When the door of a welding cart's cabinet shuts, something on the latch side must stop it and give the latch a place to grip. That is this part, 1,000 a year.

Datum: the cabinet's front plane at the side panel's inner face, midway between two plain 6 mm holes in the panel, for M5 screws with nuts. The holes are 110 mm above and below, 34 mm back.
- The door's folded edge is 2 mm thick and runs the full height of the opening, 3 to 5 mm from the panel. It must come to rest 14 mm back.
- The latch's spindle is 48 mm from the panel and 7 mm above the datum. Its cam is 19 mm wide, reaches 39.5 mm from the spindle and turns in a plane that begins 16 mm back.

People slam the door; allow 100 N. The door must not rattle.

The door stops 14 mm back and the cam turns from 16 mm back, so the lip between them has to be 2 mm thick. A folded angle of 2 mm mild steel gives that lip and a foot for the screws. It is laser cut, folded and powder coated.

The lip stands 25 mm out from the panel. The door's edge lands on it close to the bend, where 100 N has a lever of only a few millimetres. The cam overlaps it by 16.5 mm, and the lip still ends 23 mm short of the spindle.

The length is 256 mm, so the door's edge is stopped along most of its height and doesn't twist against a single point. It also covers both screw holes, with 15 mm of sheet beyond each.

The foot runs 32 mm back along the panel, with 6 mm holes for the M5 screws. Free corners are rounded to 4 mm, since hands reach past them.

CAD program (CadQuery, mm):

```python
"""Door keeper. The origin is 14 mm behind the brief's datum, on the lip's front face.
+x points out of the cabinet, +z up; the panel's inner face is at y = 0 and the lip runs towards -y."""

from math import copysign
import cadquery as cq

t = 2
bend_r = 2
edge_r = 4
screw_hole = 6
panel_l = 560
keeper_xs = (246, 266)
hinge_zs = (183, 403)
door_lip = 14
keeper_l, keeper_foot, keeper_lip = 256, 32, 25
front_x = panel_l / 2


def angle(plane, leg_x, leg_y, length, r=bend_r, wall=t):
    """Sheet folded square: the outer faces of its legs lie on the plane's axes, half its length to each side."""
    x, y = copysign(wall, leg_x), copysign(wall, leg_y)
    bend_x, bend_y = copysign(r + wall, leg_x), copysign(r + wall, leg_y)
    return (
        cq.Workplane(plane)
        .moveTo(leg_x, 0)
        .lineTo(bend_x, 0)
        .tangentArcPoint((0, bend_y), relative=False)
        .lineTo(0, leg_y)
        .lineTo(x, leg_y)
        .lineTo(x, bend_y)
        .tangentArcPoint((bend_x, y), relative=False)
        .lineTo(leg_x, y)
        .close()
        .extrude(length / 2, both=True)
    )


screw_holes = (
    cq.Workplane("XZ")
    .pushPoints([(keeper_xs[0] - front_x + door_lip, z - sum(hinge_zs) / 2) for z in hinge_zs])
    .circle(screw_hole / 2)
    .extrude(keeper_lip, both=True)
)

keeper = (
    angle("XY", -keeper_foot, -keeper_lip, keeper_l)
    .edges("(|Y and <X) or (|X and <Y)")
    .fillet(edge_r)
    .cut(screw_holes)
)

result = keeper
```
